- Function: the pressure tube of the hydraulic damper in a prosthetic knee.
- Datum: the inner face of the lower cap; the upper cap's face is 85 mm above it.
- Both caps reach 11.5 into the tube. From its inner face each has a 31.95 spigot with an O-ring 2 mm along, then an M34 × 0.75 thread 5.5 long, then a flange of 37.
- Piston: a PTFE glide ring for a 32 mm bore, with a stroke of 37, at up to 160 mm/s.
- Pressure: 160 bar on either side of the piston. With pressure above it, the tube pulls the two caps together with 10.4 kN.
- A cable hangs beside the tube, so it must stay within 39 across.
- Weight counts: the wearer swings it with every step. Rain gets to the outside.
- Quantity: 600 a year.

With the bore given and 39 mm allowed outside, the question is wall and material. An outside of 37 leaves 2.5 mm. At 160 bar the hoop stress at the bore is 16 × (18.5² + 16²) / (18.5² − 16²) = 111 MPa, which 7075-T6 carries easily. The tube weighs about 80 g; in steel it would be about 220.

The thinnest section is at the threads, 37 over 34 mm, or 167 mm². There 10.4 kN gives 62 MPa. The O-rings seal further in, so no thread sees pressure.

The tube is turned to 108 mm, so that it meets both flanges. The tube is then hard anodised 0.05 mm thick, the bore against wear and the outside against rain. The threads are masked, for the coat would take 0.1 mm off their pitch diameter and the caps would bind; thread locker keeps the rain out of them. The coat roughens the bore and takes about 0.05 mm off its diameter, so the bore is turned to 32.03, comes out at 31.98, and is honed to 32 for the glide ring last. That leaves 0.04 mm of coat.

Each mouth has 5.8 mm of thread, and then a cone from 33.25 down to 32 that starts 6.1 mm in. The seals pass the thread's crests with room, and are squeezed on the smooth cone.

CAD program (CadQuery, mm):

```python
"""Cylinder. z = 0 is the damper's lower pivot, 24 mm below the lower cap's inner face; z points to the upper cap."""

import cadquery as cq

LEAD_IN = 0.4
FINE = 0.75  # pitch of the fine threads
BORE = 32
CYLINDER_D = 37
CYLINDER_Z0 = 12.5
CYLINDER_Z1 = 120.5
CAP_THREAD = 34
MOUTH_THREAD, MOUTH_CORE, MOUTH_CONE = 5.8, 6.1, 7.9  # the seals pass the thread with room, and enter the bore on a cone

core = CAP_THREAD - FINE
# (diameter, depth from the end face)
mouth = [
    (CYLINDER_D, LEAD_IN),
    (CYLINDER_D - 2 * LEAD_IN, 0),
    (CAP_THREAD, 0),
    (CAP_THREAD, MOUTH_THREAD),
    (core, MOUTH_THREAD),
    (core, MOUTH_CORE),
    (BORE, MOUTH_CONE),
]
lower = [(d / 2, CYLINDER_Z0 + z) for d, z in reversed(mouth)]
upper = [(d / 2, CYLINDER_Z1 - z) for d, z in mouth]
cylinder = cq.Workplane("XZ").polyline(lower + upper).close().revolve(360, (0, 0, 0), (0, 1, 0))

result = cylinder
```
